Every shutter in our vacuum chamber is a thin steel blade on the end of a turning shaft. We want one hub that fixes any of them; six go into a system, 120 a year.

The shaft is ground to Ø5.96 mm and is plain where the hub sits. Its tip passes through the blade, which lies flat against the hub's end face. From the shaft, the blade's arm runs out to one side for more than 70 mm. Arms are 14 or 16 mm wide and 0.5 or 1 mm thick.

Air actuators swing five of the blades through up to 85° in about 0.3 s, with 0.15 N m, against hard stops. The blade must not slip, as its angle decides what gets coated. It comes off for cleaning with an ordinary key, and the shaft must not be marked.

The hub works in high vacuum, so no hole or thread may trap air.

A plain shaft that must not be marked calls for a clamp, not a set screw. The hub is a 36 × 12 × 10 mm block of nickel alloy 718 with a Ø6 bore. A 1 mm slit runs from its short end through the bore and stops 10 mm beyond the shaft's centre. An M4 screw closes it.

The screw sits 17 mm from the slit's end and the shaft 10 mm, so about 1.5 kN in the screw, from 1.2 N m on its key, becomes 2.55 kN on the shaft. With a friction of 0.2 that holds 2,550 × 0.2 × 6 = 3 N m, many times the actuator's 0.15, which leaves a reserve for the knock at the stops.

That screw sets the metal. Beside the bore the jaws are only 3 mm thick, and the screw pulls 7 mm from there: 1,500 × 7 / (10 × 3² / 6) = 700 MPa, where 304L yields at about 200. Jaws of 304L would stay bent and bind on the shaft. 17-4PH steel, aged to H900, yields at about 1,170 MPa, but in long use above about 300 °C it turns brittle, and one of the six hubs hangs beside the heater that takes wafers to 850 °C. Alloy 718, aged, yields at about 1,030 MPa and keeps most of that when hot. A pull of 2 kN would bring 930 MPa and leave too little in hand, so the screw gets 1.2 N m and no more.

The last 14 mm are solid. The blade is welded only there, so the jaws stay free to move. At 12 mm wide, the hub leaves at least 1 mm of the arm on each side for the weld.

Bore, slit and screw hole all run right through and trap no air. Annealed flat bar is sawn to length, drilled in a jig and slit, then aged in a vacuum furnace. The blade is welded on after that.

The model, in CadQuery:

```python
"""Blade hub, of nickel alloy 718, aged once it is slit. The blade lies under z = 0, and its arm runs along x."""

import cadquery as cq

CLEAR = {2: 2.4, 3: 3.4, 4: 4.5, 5: 5.5, 6: 6.6, 8: 9, 10: 11}
SHUTTER_SHAFT_D = 6
HUB_ENDS, HUB_W, HUB_H, HUB_SLIT, HUB_SLIT_END, HUB_PINCH_X = (-12, 24), 12, 10, 1, 10, -7  # each blade's slit hub grips its shaft with about 3 N m, from 1.2 N m on the screw

result = (
    cq.Workplane("XY")
    .moveTo(sum(HUB_ENDS) / 2, 0)
    .rect(HUB_ENDS[1] - HUB_ENDS[0], HUB_W)
    .extrude(HUB_H)
    .moveTo(0, 0)
    .circle(SHUTTER_SHAFT_D / 2)
    .cutBlind(HUB_H)
    .copyWorkplane(cq.Workplane("XZ"))
    .moveTo(HUB_PINCH_X, HUB_H / 2)
    .circle(CLEAR[4] / 2)
    .cutBlind(-HUB_W)
    .moveTo(HUB_PINCH_X, HUB_H / 2)
    .circle(4 / 2)
    .cutBlind(HUB_W)
    .copyWorkplane(cq.Workplane("XY"))
    .moveTo((HUB_SLIT_END + HUB_ENDS[0]) / 2, 0)
    .rect(HUB_SLIT_END - HUB_ENDS[0], HUB_SLIT)
    .cutBlind(HUB_H)
)
```
